- Holds a video board and its lens under a small drone, looking forward (-y).
- Datum: middle of the supporting tray's top, z up; "right" means +x. The floor is at z = -18.5 when landed.
- Video board: 27.9 x 32 x 1 mm, top at z = -5.7, with a 3 mm shield below, 21.3 mm wide from its right edge. The lens barrel is 7.4 mm in diameter, reaches 6.3 mm ahead, axis 3.7 mm below the board's top and 10.3 mm from its left edge. Together 5 g; a pad presses down with 4 N.
- An antenna wire needs about 5 mm behind the board.
- Tray: 1.5 mm plate. Windows at x = ±13 to ±19.6, y = -0.5 to 9.1; slots at ±15.1 to ±16.6 run forward to y = -11.7, past 0.7 mm detents. The right window is 1.5 mm shorter outside the slot, and its ledge is 1 mm thick, sunk by 1 mm: a radio module hangs over it, so nothing there may stand above the tray's top. Ribs end at z = -3.4.
- Hand assembly; sunlight.
- 2,000 a year.

A light box with hooks and spring catches is a moulding, and ASA stands the sun.

The body is 33 x 42 x 10.5 mm with 1.3 mm walls and a 1 mm floor. It leaves 7.1 mm behind the board for the antenna. A nose 6 mm long houses the barrel behind a 7 mm window. The body ends 4.5 mm above the ground and the nose 3.4 mm.

The board rests on ribs, higher on the left and lower under the shield. Two catches spring 0.6 mm over its rear edge, above windows in the floor that let steel form them.

Two hooks, 9 mm long, rise from the side walls, pass up through the tray's windows and slide forward past the detents. The right one sits 1 mm lower with a 1 mm flange, flush in the sunk ledge. Part of that flange is cut away by 1.5 mm to pass the short window, so the housing cannot go on backwards. One slide forms the lens window and two the hooks.

The model, in build123d:

```python
"""Camera housing. Here z = 0 is the body's underside, 14 mm below the tray's top; x and y run from the tray's middle."""

import math
from build123d import *

PLAY = 0.3  # between moulded pieces
DRAFT, FINE_DRAFT, SHUT_DRAFT = 1, 0.6, 3  # on walls, in bores and on ribs, and where steel shuts on steel
GUIDE = 0.1  # on each side of what is guided
SEAT = 0.05  # where a sprung catch bears
LEAD_IN = 0.3
DETENT, DETENT_ON, DETENT_LAND, DETENT_OFF = 0.7, 1.4, 0.2, 0.5  # its height and lengths: 27 degrees on, 55 off
FROM_BELOW = (Align.CENTER, Align.CENTER, Align.MIN)
FROM_ABOVE = (Align.CENTER, Align.CENTER, Align.MAX)
FRAME_Z = 22.4
SHELL_T = 1.5
FLANGE_T = 1.2
TRAY_GAP = 3.9
TRAY_TOP = FRAME_Z - TRAY_GAP
TRAY_KEY_Y = -0.5
TRAY_KEY_L = 9
TRAY_KEY = 1.5  # one window and its hook are this much shorter, so that the housing goes on one way only
SUNK_T = 1  # the right hook stands under the radio module, so its flange lies flush in the tray, on a sunk ledge; both are this thick
HOUSING_Z, HOUSING_H = 4.5, 10.5
HOUSING_W, HOUSING_L, HOUSING_FRONT = 33, 42, -23.5
HOUSING_WALL, HOUSING_FLOOR, HOUSING_R = 1.3, 1, 0.8
HOUSING_PARTING = HOUSING_H - 1  # the walls lean in from here down
LENS_X, LENS_Z, LENS_WINDOW_D = -4.6, 4.6, 7
SNOUT_W, SNOUT_L, SNOUT_DROP, SNOUT_STEP, SNOUT_R, SNOUT_WALL = 11.6, 6, 1.1, 0.3, 2, 1
PORT_X, PORT_W, PORT_H = 10.2, 5.2, 2.3
SHOULDER_OUT = 1.6
RIB_T, RIB_L, RIB_INSET = 1.1, 4.5, 3.5
CATCH_T, CATCH_L, CATCH_OVER, CATCH_X, CATCH_WINDOW = 1.1, 6.5, 0.6, (-5.5, 3.5), 1.1
CAMERA_D = 7.4
VIDEO_RIGHT = 13
VIDEO_FRONT, VIDEO_L = HOUSING_FRONT + HOUSING_WALL + PLAY, 32
VIDEO_REAR = VIDEO_FRONT + VIDEO_L
VIDEO_TOP, VIDEO_T, SHIELD_H = CAMERA_D / 2, 1, 3


def outline(corners):
    """The same corners, running anticlockwise."""
    area = sum(a[0] * b[1] - b[0] * a[1] for a, b in zip(corners, corners[1:] + corners[:1]))
    return corners if area > 0 else corners[::-1]


def slope(angle):
    return math.tan(math.radians(angle))


def upright(part, axis=Axis.Z):
    """The faces that run along an axis, and so want draft."""
    return part.faces().filter_by(lambda face: abs(face.normal_at().dot(axis.direction)) < 1e-6)


HOOK_STANDS = DETENT_ON + DETENT_LAND + DETENT_OFF * (1 - GUIDE / DETENT) + SEAT
HOUSING_HOOK_Y = TRAY_KEY_Y - HOOK_STANDS - TRAY_KEY_L


def housing_room():
    """The inside of the camera housing, with the camera's pocket, up to the top of its hooks."""
    parting, top = Plane.XY.offset(HOUSING_PARTING), TRAY_TOP - HOUSING_Z + FLANGE_T
    with BuildPart() as room:
        with BuildPart() as pocket:
            with Locations((LENS_X, HOUSING_FRONT - SNOUT_L + SNOUT_WALL, SNOUT_WALL - SNOUT_DROP)):
                Box(SNOUT_W - 2 * SNOUT_WALL, SNOUT_L + HOUSING_WALL, top + SNOUT_DROP - SNOUT_WALL, align=(Align.CENTER, Align.MIN, Align.MIN))
            draft(upright(pocket), parting, -DRAFT)
            fillet(pocket.edges().filter_by(Axis.Y).group_by(Axis.Z)[0], SNOUT_R - SNOUT_WALL)
        with BuildPart() as bay:
            with BuildSketch(Plane((0, HOUSING_FRONT + HOUSING_L / 2, HOUSING_FLOOR))):
                RectangleRounded(HOUSING_W - 2 * HOUSING_WALL, HOUSING_L - 2 * HOUSING_WALL, HOUSING_R)
            extrude(amount=top - HOUSING_FLOOR)
            draft(upright(bay), parting, -DRAFT)
            fillet(bay.edges().group_by(Axis.Z)[0], HOUSING_FLOOR / 2)
    return room.part


def housing_port():
    """The notch in the housing's front wall."""
    with BuildPart() as port:
        with BuildSketch(Plane((PORT_X, HOUSING_FRONT, HOUSING_H))):
            Rectangle(PORT_W, 3 * HOUSING_WALL)
        extrude(amount=-PORT_H)
        draft(upright(port), Plane.XY.offset(HOUSING_H), -SHUT_DRAFT)
    return port.part


def catch_windows():
    """The room under the barb of each catch, down through the housing's floor."""
    catch = LENS_Z + VIDEO_TOP + PLAY
    with BuildPart() as windows:
        for x in CATCH_X:
            with BuildPart() as window:
                with Locations((x, VIDEO_REAR)):
                    Box(CATCH_L, CATCH_WINDOW, catch, align=(Align.CENTER, Align.MAX, Align.MIN))
                draft(upright(window), Plane.XY.offset(catch), SHUT_DRAFT)
    return windows.part


x, wall, face = HOUSING_W / 2, HOUSING_W / 2 - HOUSING_WALL, HOUSING_FRONT - SNOUT_L
tray_top, board_top = TRAY_TOP - HOUSING_Z, LENS_Z + VIDEO_TOP
parting, floor = Plane.XY.offset(HOUSING_PARTING), Plane.XY.offset(HOUSING_FLOOR / 2)
room, port, windows = housing_room(), housing_port(), catch_windows()
with BuildPart() as housing:
    with Locations((0, HOUSING_FRONT + HOUSING_L / 2)):
        Box(HOUSING_W, HOUSING_L, HOUSING_PARTING, align=FROM_BELOW)
    draft(upright(housing), parting, -DRAFT)
    extrude(housing.faces().sort_by(Axis.Z)[-1], HOUSING_H - HOUSING_PARTING)
    levels = housing.edges().filter_by(Axis.X).group_by(Axis.Z)
    fillet(levels[0] + levels[-1], HOUSING_R)
    with BuildPart() as snout:
        with Locations((LENS_X, face, -SNOUT_DROP)):
            Box(SNOUT_W, SNOUT_L + HOUSING_WALL + 2 * SNOUT_WALL, HOUSING_PARTING + SNOUT_DROP, align=(Align.CENTER, Align.MIN, Align.MIN))
        draft(upright(snout), parting, -DRAFT)
        fillet(snout.edges().filter_by(Axis.Y).group_by(Axis.Z)[0], SNOUT_R)
        extrude(snout.faces().sort_by(Axis.Z)[-1], HOUSING_H - SNOUT_STEP - HOUSING_PARTING)
    with BuildPart(Plane((LENS_X + SNOUT_W / 2 + SNOUT_R, HOUSING_FRONT - SNOUT_R, HOUSING_PARTING))):  # blend between snout and front wall
        high, reach = HOUSING_PARTING - 2 * HOUSING_R, SNOUT_R + PLAY
        Box(reach, reach, high, align=(Align.MAX, Align.MIN, Align.MAX))
        Cone(SNOUT_R + high * slope(DRAFT), SNOUT_R, high, align=FROM_ABOVE, mode=Mode.SUBTRACT)
    with BuildSketch(Plane.XZ.offset(-HOUSING_HOOK_Y)):  # the hooks, which the pad draws down on the tray
        for side, catch, flange, ledge in ((-1, tray_top, FLANGE_T, SHELL_T),
                                           (1, tray_top - SUNK_T, SUNK_T, SUNK_T)):
            shoulder, root = catch - ledge - PLAY, HOUSING_H + catch - ledge - (tray_top - SHELL_T)
            hook = [(wall, HOUSING_PARTING), (x, HOUSING_PARTING), (x, root), (x + SHOULDER_OUT, root + SHOULDER_OUT / 2), (x + SHOULDER_OUT, shoulder), (x, shoulder), (x, catch),
                    (x + SHOULDER_OUT, catch), (x + SHOULDER_OUT, catch + flange), (wall, catch + flange)]
            Polygon(*outline([(side * across, z) for across, z in hook]), align=None)
    extrude(amount=-TRAY_KEY_L)
    with Locations((x, HOUSING_HOOK_Y, tray_top - SUNK_T)):  # this hook's flange passes the tray's key
        Box(SHOULDER_OUT, TRAY_KEY, SUNK_T, align=Align.MIN, mode=Mode.SUBTRACT)
    add([room, port], mode=Mode.SUBTRACT)
    with BuildSketch(Plane.XZ.offset(-face)):
        with Locations((LENS_X, LENS_Z)):
            Circle(LENS_WINDOW_D / 2)
    extrude(amount=-2 * SNOUT_WALL, mode=Mode.SUBTRACT)
    front, rear, behind = VIDEO_FRONT + RIB_INSET, VIDEO_REAR - RIB_INSET, VIDEO_REAR + PLAY + RIB_T / 2
    for side, length, top, places in ((-1, RIB_L, board_top - VIDEO_T, (front, rear)),  # ribs under the video board
                                      (1, RIB_L, board_top - VIDEO_T - SHIELD_H, (front, rear)),  # under its shield
                                      (1, wall - VIDEO_RIGHT - GUIDE, board_top, (front, rear)),  # beside it
                                      (-1, RIB_L, board_top, (behind,)), (1, RIB_L, board_top, (behind,))):  # and behind it
        with BuildSketch(floor):
            with Locations(*[(side * (wall + PLAY - length / 2), y) for y in places]):
                Rectangle(length + 2 * PLAY, RIB_T)
        extrude(amount=top - HOUSING_FLOOR / 2, taper=FINE_DRAFT)
    with BuildPart():  # two spring catches over its rear edge
        catch, lean = board_top + PLAY, slope(SHUT_DRAFT)
        with BuildSketch(Plane.YZ):
            with Locations((VIDEO_REAR, 0)):
                Polygon((0, 0), (CATCH_T + catch * lean, 0), (CATCH_T - (HOUSING_H - catch) * lean, HOUSING_H), (LEAD_IN, HOUSING_H), (-CATCH_OVER, catch + LEAD_IN), (-CATCH_OVER, catch), (0, catch), align=None)
        extrude(amount=wall, both=True)
        with BuildSketch():
            with Locations(*[(at, VIDEO_REAR) for at in CATCH_X]):
                Rectangle(CATCH_L + 2 * catch * lean, CATCH_L)
        extrude(amount=HOUSING_H, taper=SHUT_DRAFT, mode=Mode.INTERSECT)
    add(windows, mode=Mode.SUBTRACT)

result = housing.part
```
